Roof of a clean work space; unfiltered air and electrics lie above it. It must also close that upper space toward a glass sash rising in front.

Datum: x = 0 mid-width, y = 0 cabinet front, z = 0 underside.

- Side liners: x = ±245.
- Sash sweeps back to y = 24.
- Filter seat's flange: top at z = 0, from y = 382; the next deck starts at y = 392.
- Header flange: underside at z = 258.8; M4 screws at x = ±60 and ±180, y = 37. Sash stops push it up with 150 N in all.
- Lamp terminals, 8 x 14: (±150.5, 125), (±172.25, 180); M3 screws 12 outboard.
- Ballasts, M4: (±75, 125), (±75, 180).
- Circuit board, M3, 10 mm up: x = 55, 115, 175; y = 223, 293.
- Capacitor, M4: (-60, 270). Earths, M4: x = 210; y = 150, 260, 295.
- Antenna, M6: (-210, 250). Cable grommet, 14: (-220, 85).
- 1,000 a year.

Roof and front partition meet along a line where dirty air could leak into the work space, so I bend both from one sheet of 1.2 mm DC01 steel. It is laser cut, which suits the many openings, then welded in and powder coated.

The partition stands at y = 27, 3 mm behind the sash's sweep. At the top it turns back as a 75 mm flange, on which the header's flange lies; four M4 clinch nuts there take the screws that hold it against the sash stops.

Side flanges of 20 mm turn upward for welds to the liners, so the work space sees a plain surface. The rear edge runs on 10 mm over the filter seat's flange and ends where the next deck begins.

The lamp terminals get 0.4 mm of clearance in their cut-outs. Clinch nuts, studs and 10 mm standoffs carry the electrics, so nothing needs a loose nut below.

The part in FreeCAD (millimetres):

```python
"""Ceiling. Here y = 0 is the partition's front face, 27 mm behind the cabinet's front; x and z are the brief's."""

import FreeCAD as App
import Part
from FreeCAD import Vector

WIDTH, HEIGHT = 650, 810
FOOT_H = 20
PILLAR, APRON = 80, 40
CHAMBER_H = 490
T = 1.21  # 18 gauge sheet, bent at a radius of one thickness
BEND = 2 * T
LAP = 20
INNER = WIDTH / 2 - PILLAR
WORK_Z = FOOT_H + APRON
CEILING_Z = WORK_Z + CHAMBER_H
SEAT_Y, DECK_LAP, TOP_LAP = 382, 10, 75
BUMPER_XS = (-180, -60, 60, 180)  # upper stops under the header's flange, each beside a screw
REBATE_Y = 27
LIGHT, UV = (288, 125), (331.5, 180)  # length and y of T5 with G5 caps, T8 with G13 caps
HOLDER_T = 12
HOLDER_SCREW = 18
TAIL_W = 8
TAIL_D = 14
BALLAST_HOLES = 150
BOARD_X = 115
BOARD_Y = 258
BOARD_HOLES = [(x, y) for x in (-60, 0, 60) for y in (-35, 35)]
GROMMET_HOLE = 14
SIDES = (-1, 1)

# Points of the cabinet, seen from above
HEADER_SCREWS = [(x, REBATE_Y + LAP / 2) for x in BUMPER_XS]  # the cover's front screws also clamp the header's flange on the bulkhead
BOARD_SCREWS = [(BOARD_X + x, BOARD_Y + y) for x, y in BOARD_HOLES]
BALLAST_STUDS = [(s * BALLAST_HOLES / 2, y) for _, y in (LIGHT, UV) for s in SIDES]
CAPACITOR, ANTENNA = (-60, 270), (-210, 250)
CEILING_EARTHS = [(210, y) for y in (260, 295, 150)]  # one each for inlet, blower and top cover
HOLDER_TAILS, HOLDER_SCREWS = (
    [(s * (lamp_length / 2 + 0.5 + reach), y) for lamp_length, y in (LIGHT, UV) for s in SIDES]
    for reach in (HOLDER_T / 2, HOLDER_SCREW)
)
SENSOR_GROMMET = (-220, 85)
SHANK = {"Clinch nut M3": 4.2, "Clinch nut M4": 5.4, "Stud M4": 4, "Board standoff": 4.2}


def block(width, depth, height, y=0, z=0):
    return Part.makeBox(width, depth, height, Vector(-width / 2, y, z))


def round_edges(box, bends, radius):
    """Fillets the box's outermost edge in each direction."""
    edges = [max(box.Edges, key=lambda edge: edge.CenterOfMass.dot(bend)) for bend in bends]
    return box.makeFillet(radius, edges)


def fold(outside, inside, bends):
    """Leaves a sheet with square bends between two blocks."""
    return round_edges(outside, bends, BEND).cut(round_edges(inside, bends, T))


def on(spots, z=0):
    """Points of the cabinet, in the sheet's own coordinates."""
    return [Vector(x, y - REBATE_Y, z) for x, y in spots]


def pierce(sheet, spots, d, z=0):
    return sheet.cut([Part.makeCylinder(d / 2, 10, spot) for spot in on(spots, z - 5)])


h, length = HEIGHT - T - CEILING_Z, SEAT_Y - REBATE_Y

floor = fold(
    block(2 * (INNER - BEND), length + DECK_LAP, LAP),
    block(2 * (INNER - BEND), length + DECK_LAP, LAP, T, T),
    [Vector(0, -1, -1)],
)
# bulkhead behind the sash
bulkhead = fold(
    block(2 * INNER, TOP_LAP, h - BEND, 0, BEND),
    block(2 * INNER, TOP_LAP, h - BEND, T, BEND - T),
    [Vector(0, -1, 1)],
)
channel = fold(
    block(2 * INNER, length - BEND, LAP, BEND),
    block(2 * (INNER - T), length - BEND, LAP, BEND, T),
    [Vector(s, 0, -1) for s in SIDES],
)
ceiling = floor.multiFuse([bulkhead, channel]).removeSplitter()

tail_w, tail_d = TAIL_W + 0.4, TAIL_D + 0.4
ceiling = ceiling.cut(
    [Part.makeBox(tail_w, tail_d, 8, spot - Vector(tail_w / 2, tail_d / 2, 0)) for spot in on(HOLDER_TAILS, -4)]
)
ceiling = pierce(ceiling, [ANTENNA], 6.6)
ceiling = pierce(ceiling, [SENSOR_GROMMET], GROMMET_HOLE)
ceiling = pierce(ceiling, HOLDER_SCREWS, SHANK["Clinch nut M3"])
ceiling = pierce(ceiling, HEADER_SCREWS, SHANK["Clinch nut M4"], h)
ceiling = pierce(ceiling, [*BALLAST_STUDS, CAPACITOR, *CEILING_EARTHS], SHANK["Stud M4"])
ceiling = pierce(ceiling, BOARD_SCREWS, SHANK["Board standoff"])

result = ceiling.removeSplitter()
Part.show(result)
```
